Design the grip by which one person lifts half of a 91 kg test set. Measure from the middle of the grip's axis, which lies level.

Two plastic posts hold it. Their facing sides are 90 mm to either side of the middle, and each has a socket 30 mm in diameter and 30 mm deep on the axis. Inside each post an M8 screw rises vertically, 109 mm from the middle, and its tip stops 2.6 mm below the axis. The grip must not turn in the hand.

The lid is 61 mm below the axis. To one side, 46 mm away, is the face of a round electrode that is at 30 kV during tests, though never while anyone lifts. Gloved fingers need 25 mm of room all round.

Allow 750 N upward. We need 200 a year, easy to spot in a dark van.

A metal grip so close to a 30 kV electrode would disturb its field, so this is phenolic laminate rod, turned at both ends and painted orange.

At 34 mm diameter it leaves 29 mm to the electrode and 44 mm to the lid. The ends step down to 29.8 mm spigots, 29.5 mm long, which fit the sockets. The shoulders between them are 179.8 mm apart, so the bar sits between the posts with 0.2 mm of play.

A 9 mm cross hole through each spigot, 109 mm from the middle, takes the tip of the post's screw. The tip enters by about 12 mm, which stops the bar from turning or pulling out without any fastener of its own.

The cross hole is the weakest section. Even with rigidly held ends, 750 N × 218 mm/8 over 1,266 mm³ is 16 MPa, which is low for this laminate. The spigots' ends have 1 mm chamfers to find the sockets.

CAD program (OpenSCAD, mm):

```openscad
// Handle bar, drawn on end from its middle: the grip's level axis is Z, and the cross holes, upright in use, run along X.

$fn = 96;

CLEAR_8 = 9;
FIT = 0.2;
CHAMFER = 1;
POST_W = 38;
POST_X = 109;
BAR_D = 34;
BAR_L = 2 * POST_X - POST_W - FIT;
SOCKET_D = 30;
BAR_SPIGOT = 29.5;


// The handle screws end in its cross holes and keep it from turning
module cross_holes() {
    for (z = [-POST_X, POST_X])
        translate([0, 0, z])
            rotate([0, 90, 0])
                cylinder(h = BAR_D, d = CLEAR_8, center = true);
}

module spigots() {
    length = BAR_L + 2 * BAR_SPIGOT;
    d = SOCKET_D - FIT;
    hull() {
        cylinder(h = length - 2 * CHAMFER, d = d, center = true);
        cylinder(h = length, d = d - 2 * CHAMFER, center = true);
    }
}

module bar() {
    difference() {
        union() {
            cylinder(h = BAR_L, d = BAR_D, center = true);
            spigots();
        }
        cross_holes();
    }
}

bar();
```
